A pump's small reversing valve needs a housing between the centre block and the air inlet cap. Origin: middle of the housing's block face; x across, y up, z toward the cap, in mm. Both neighbours' faces are 84 x 102 with 10.5 corners and gaskets; 5/16 bolts pass at x ±31.5, y ±40.5.

The valve's sleeve is 15.85 across, along x at z −33.75, with its collar and circlip 46.2 apart. Six 13 x 1.5 O-rings in 13.55 grooves part its zones: supply at x 0, signals ±8, exhausts ±16. Air at 7 bar arrives from the cap round x 0. Supply must also reach the block's ducts at y ±(26.4…36.4). Signal −8 goes to the duct at y 39.6…47.8, signal +8 to its twin below; all ducts span x ±5.5. Exhausts open into the block's cavity: x ±30, y ±13, with its long bottom edges rounded 12.8, down to z −46.7. Moulding limit: 6 mm. 4,000 a year.

Everything here is a matter of leading five zones to the right places without drilling long holes. I mould a 10.75 mm plate with a rounded nose that hangs into the block's cavity. The channels for supply and signals are open toward the cap, whose gasket closes them. They leave a 3.2 mm floor, and dry pockets beside them keep the plate thin.

From the channels, slots lead down to a tube round the bore, and 2.4 mm holes enter it at x 0 and ±8. The two exhaust holes point the other way, into the cavity. 7 bar in a 16 mm bore with a 3.5 mm wall makes only 1.6 MPa. The flat walls between the slots work harder: 16.8 mm across and 3.7 mm thick, with 7 bar on one side, they bend to 0.7 × 16.8² / (2 × 3.7²) = 7.2 MPa. HDPE yields at about 25 MPa in a short pull, but under a load that stands for years even pipe grades bear only 8 to 10 MPa at 20 °C. So it holds the air with little to spare, and moulded housings must still pass a long test with pulsing air at 7 bar, as warm as the pump will get.

The moulded bore is tapered, so it is finished to 16 mm, which squeezes the O-rings by 18 %. Both mouths have a 20° lead-in for them. As the sleeve slides in, the O-rings pass the 2.4 mm holes and spring out into them by up to 0.18 × 1.5 = 0.27 mm, so sharp edges there could cut them. These edges are therefore broken by 0.3 mm, by hand, once the bore is finished. The nose is about 46 mm long, to fit between collar and circlip.

The part in FreeCAD (millimetres):

```python
"""Pilot body."""

import math

import FreeCAD as App
import Part
from FreeCAD import Vector

DRAFT = 0.6
SLOPE = math.tan(math.radians(DRAFT))
CAP_HOLE = 8.7
BLOCK_X = 42
BLOCK_Y = 72.5
GAP = 1.25
CAP_BOLT = (31.5, 40.5)
PAD_Z, PAD_R = 51, 10.5
SUPPLY, SIGNAL = (-5.5, 5.5, 26.4, 36.4), (-5.5, 5.5, 39.6, 47.8)
PILOT_Y = 40
PILOT_BORE = 16
PILOT_ZONE = 8
PILOT_T, NOSE_X, NOSE_R = 10.75, 23, 12
PILOT_Z = PILOT_Y - BLOCK_Y - GAP  # the bore below the pilot plate's face
LEAD_IN = 0.6, 20  # for the O-rings, at both mouths of the bore: depth on the radius, angle
FLOOR = 3.2  # of the channels and the dry pockets


def corners(a, b):
    return [(a, b), (-a, b), (-a, -b), (a, -b)]


def outline(*points):
    """A flat shape through (u, v) points; a third number rounds that corner.

    The points run counterclockwise. Each corner becomes its arc's centre, the inward
    normals at the arc's two ends, and the radius, negative where the corner is hollow.
    """
    shape = []
    for i, point in enumerate(points):
        p = Vector(point[0], point[1], 0)
        before, after = points[i - 1], points[(i + 1) % len(points)]
        n1 = Vector(before[1] - p.y, p.x - before[0], 0).normalize()
        n2 = Vector(p.y - after[1], after[0] - p.x, 0).normalize()
        radius = point[2] if len(point) == 3 else 0
        if n1.cross(n2).z < 0:
            radius = -radius
        shape.append((p + (n1 + n2) * (radius / (1 + n1.dot(n2))), n1, n2, radius))
    return shape


def rect(u0, u1, v0, v1, r=0):
    return outline((u0, v0, r), (u1, v0, r), (u1, v1, r), (u0, v1, r))


def section(shape, z, inset=0):
    """The wire of an outline at height z, moved inward by the inset."""
    runs = []
    for centre, n1, n2, radius in shape:
        base = centre + Vector(0, 0, z)
        if radius:
            middle = (n1 + n2).normalize()
            runs.append([base - n * (radius - inset) for n in (n1, middle, n2)])
        else:
            runs.append([base + (n1 + n2) * (inset / (1 + n1.dot(n2)))])
    edges = []
    for i, run in enumerate(runs):
        start = runs[i - 1][-1]
        if start.distanceToPoint(run[0]) > 1e-6:  # arcs may also touch each other
            edges.append(Part.LineSegment(start, run[0]).toShape())
        if len(run) == 3:
            edges.append(Part.Arc(*run).toShape())
    return Part.Wire(edges)


def draw(z, shape, depth):
    """Extrudes an outline so that it narrows away from the plane."""
    return Part.makeLoft([section(shape, z), section(shape, z + depth, abs(depth) * SLOPE)], True, True)


def peg(point, direction, d, depth, angle=DRAFT):
    """A round hole that narrows away from the point."""
    end = d / 2 - depth * math.tan(math.radians(angle))
    return Part.makeCone(d / 2, end, depth, Vector(*point), Vector(*direction))


def half_turn(tool):
    return tool.rotated(Vector(0, 0, 0), Vector(0, 0, 1), 180)


def bore(d):
    return Part.makeCylinder(d / 2, 60, Vector(-30, 0, PILOT_Z), Vector(1, 0, 0))


# The plate's face toward the block lies on z = 0, the nose below it
profile = section(
    outline(
        (NOSE_R + 0.4, 0),
        (-NOSE_R - 0.4, 0),
        (0.1 - NOSE_R, PILOT_Z - NOSE_R, NOSE_R - 0.2),
        (NOSE_R - 0.1, PILOT_Z - NOSE_R, NOSE_R - 0.2),
    ),
    0,
)
profile.Placement = App.Placement(Vector(-30, 0, 0), App.Rotation(Vector(1, 1, 1), 120))  # u along y, v along z
nose = draw(0, rect(-NOSE_X - 0.3, NOSE_X + 0.3, -20, 20), PILOT_Z - NOSE_R - 1).common(
    Part.Face(profile).extrude(Vector(60, 0, 0))
)
body = draw(0, rect(-BLOCK_X, BLOCK_X, -PAD_Z, PAD_Z, PAD_R), PILOT_T).fuse(nose)

# Signal channel: a limb beside the middle, a limb outward, and the duct's end.
# The limbs overlap along a slanted step of 4 in 3.25.
near, far = 2.25 - PILOT_ZONE, -2.25 - PILOT_ZONE
depth = FLOOR - PILOT_T
step = 4 / 3.25
signal = (
    draw(PILOT_T, outline((far, -8.5, 1), (near, -8.5, 1), (near, 18), (far, 18 + 4.5 * step)), depth)
    .fuse(draw(PILOT_T, outline((-13.5, 20), (-9, 20 - 4.5 * step), (-9, 44), (-13.5, 44)), depth))
    .fuse(
        draw(
            PILOT_T,
            outline((-13.5, SIGNAL[2]), (SIGNAL[1], SIGNAL[2], 1), (SIGNAL[1], SIGNAL[3], 1), (-13.5, SIGNAL[3], 1)),
            depth,
        )
    )
)

# The supply spreads from the middle to both ducts
flare = draw(
    PILOT_T,
    outline(
        (0, 19 - 2.25 * step),
        (SUPPLY[1], 23),
        (SUPPLY[1], SUPPLY[3], 1),
        (SUPPLY[0], SUPPLY[3], 1),
        (SUPPLY[0], 23),
    ),
    depth,
)
supply = draw(PILOT_T, rect(-2.25, 2.25, -25, 25), depth).fuse(flare).fuse(half_turn(flare))

# Dry pocket, clear of the cap bolts
clear, r = 9.6, 0.9
dry_outline = []
for corner in outline(
    (17, -47.5, r), (38.5, -47.5), (38.5, 47.5), (9, 47.5, r), (9, 21.5, r),
    (5.75, 17.5, r), (5.75, 12, r), (13.75, 12, r), (13.75, -15, r), (17, -18.5, r),
):
    p, n1, n2, radius = corner
    if radius:
        dry_outline.append(corner)
        continue
    # An arc around the bolt takes the corner's place, rounded into both walls
    bolt = Vector(CAP_BOLT[0], math.copysign(CAP_BOLT[1], p.y), 0)
    across = r - (bolt - p).dot(n1)
    along = math.sqrt((clear + r) ** 2 - across**2)
    c1 = bolt + n1 * across + n2 * along
    c2 = bolt + n2 * across + n1 * along
    m1, m2 = (c1 - bolt).normalize(), (c2 - bolt).normalize()
    dry_outline += [(c1, n1, m1, r), (bolt, m1, m2, -clear), (c2, m2, n2, r)]
dry = draw(PILOT_T, dry_outline, depth)

body = body.cut(supply)
for pocket in (signal, dry):
    body = body.cut(pocket).cut(half_turn(pocket))

# Slots from the channels, and at x ±16 from the dry pockets, down to the wall around the bore
for k in range(-2, 3):
    x = k * PILOT_ZONE
    slot = draw(FLOOR, rect(x - 4.3 / 2, x + 4.3 / 2, -16.8 / 2, 16.8 / 2, 0.9), PILOT_Z + 3)
    body = body.cut(slot.cut(bore(PILOT_BORE + 7)))

# Supply and signal ducts through to the block
for u0, u1, v0, v1 in (SUPPLY, SIGNAL):
    duct = draw(FLOOR, rect(u0 + 0.3, u1 - 0.3, v0 + 0.3, v1 - 0.3, 0.7), -FLOOR)
    body = body.cut(duct).cut(half_turn(duct))

# Cap bolts: clearance holes, widened from the cap's side down to a 2.8 wall at the block's face
for x, y in corners(*CAP_BOLT):
    body = body.cut(Part.makeCylinder(CAP_HOLE / 2, PILOT_T, Vector(x, y, 0)))
    body = body.cut(peg((x, y, PILOT_T), (0, 0, -1), 12.8, PILOT_T - 2.8))

for k in range(-2, 3):  # supply and signals from above, exhausts from below
    body = body.cut(peg((k * PILOT_ZONE, 0, PILOT_Z), (0, 0, 1 if abs(k) < 2 else -1), 2.4, 13, -DRAFT))

# The bore and its lead-ins
for way in (1, -1):
    body = body.cut(
        peg((way * (NOSE_X + 0.3), 0, PILOT_Z), (-way, 0, 0), PILOT_BORE + 2 * LEAD_IN[0], 2.4, LEAD_IN[1])
    )
body = body.cut(bore(PILOT_BORE))

# The holes' edges in the finished bore are broken 0.3 by hand, so that the O-rings go past uncut
for k in range(-2, 3):
    way = 1 if abs(k) < 2 else -1
    body = body.cut(peg((k * PILOT_ZONE, 0, PILOT_Z + way * (PILOT_BORE / 2 - 0.5)), (0, 0, way), 4.2, 1, 45))

result = body.removeSplitter()
Part.show(result)
```
